In a toy's remote, two AAA cells lie in series. A plate at the start and one at the end of the row lead the current out; one part should serve both places. Datum: the middle of the plate's lower edge, on the bay's floor; y up.

- Slot in the plastic: 9.1 mm wide at the floor, 0.4 mm thick, open at the top. The plate must stay in it when cells are changed.
- Under it, an opening of 3 x 1 mm leads through the floor to the wires, which are soldered.
- The cell's axis is at y 5.15.
- At one place the plate meets the cell's plus pole, about 3.7 mm across.
- At the other it carries a soldered coil spring, 4.2 mm outside, of 0.4 mm wire, which must stand centred. It presses with 4.7 N.
- Current is 0.1 A at most. Contact must last in a damp room.
- 200,000 a year.

The coil spring gives all the contact pressure, so the plate need not be springy. Plain DC01 strip, 0.3 mm thick, is enough; a dearer spring alloy would gain nothing. It is stamped in one tool and nickel plated against rust and for a clean contact.

One dimple, embossed on the cell's axis, makes the part fit both places. It stands 0.8 mm high, with a flat top of 1.6 mm that meets the plus pole. At its foot it is 3.2 mm across, and the spring is 3.4 mm inside, so the same dimple centres the spring for soldering.

The plate is 9 mm wide and 10.6 high. A barb on each edge sticks out by 0.3 mm and bites into the slot's ends, so the plate pushes in from the top and stays. The top corners are cut off.

A tail, 2.6 mm wide, goes 4.5 mm down through the floor and has a 1.2 mm hole for the wire.

The part in build123d (millimetres):

```python
"""Small end contact."""

from build123d import *

AAA = (2, 11, 10.3, 44.3)
CONTACT_T = 0.3
TAIL_W = 2.6
TAIL_L = 4.5
DIMPLE_D, DIMPLE_H = 1.6, 0.8  # its flat top, and how high it stands on the plate
BARB, BARB_L, BARB_Y = 0.3, 1.6, 3


def both(half):
    """An outline from its right half."""
    return [*half, *((-x, z) for x, z in half[::-1] if x)]


def contact_width(cells, count):
    return count * cells[1] - 2


def contact_outline(cells, count):
    """Corners of a plate, with y up from the bay's floor: a barb on each edge bites into the slot, and a single plate has a solder tail."""
    half, height = contact_width(cells, count) / 2, cells[2] + 0.3
    tail = [(TAIL_W / 2, -TAIL_L), (TAIL_W / 2, 0)] if count == 1 else []
    return both([*tail, (half - 0.4, 0), (half, 0.8), (half, BARB_Y), (half + BARB, BARB_Y + BARB_L), (half, BARB_Y + BARB_L), (half, height - 0.4), (half - 0.4, height)])


def dimple_spots(cells, count):
    return [((k - (count - 1) / 2) * cells[1], cells[2] / 2) for k in range(count)]


cells = AAA
count = 1

with BuildPart() as piece:
    with BuildSketch():
        Polygon(*contact_outline(cells, count), align=None)
        if count == 1:
            with Locations((0, TAIL_W / 2 - TAIL_L)):
                Circle(0.6, mode=Mode.SUBTRACT)
    extrude(amount=CONTACT_T)
    for z, mode in ((CONTACT_T, Mode.ADD), (0, Mode.SUBTRACT)):
        with Locations([(x, y, z) for x, y in dimple_spots(cells, count)]):
            Cone(DIMPLE_D / 2 + DIMPLE_H, DIMPLE_D / 2, DIMPLE_H, align=(Align.CENTER, Align.CENTER, Align.MIN), mode=mode)

result = piece.part
```
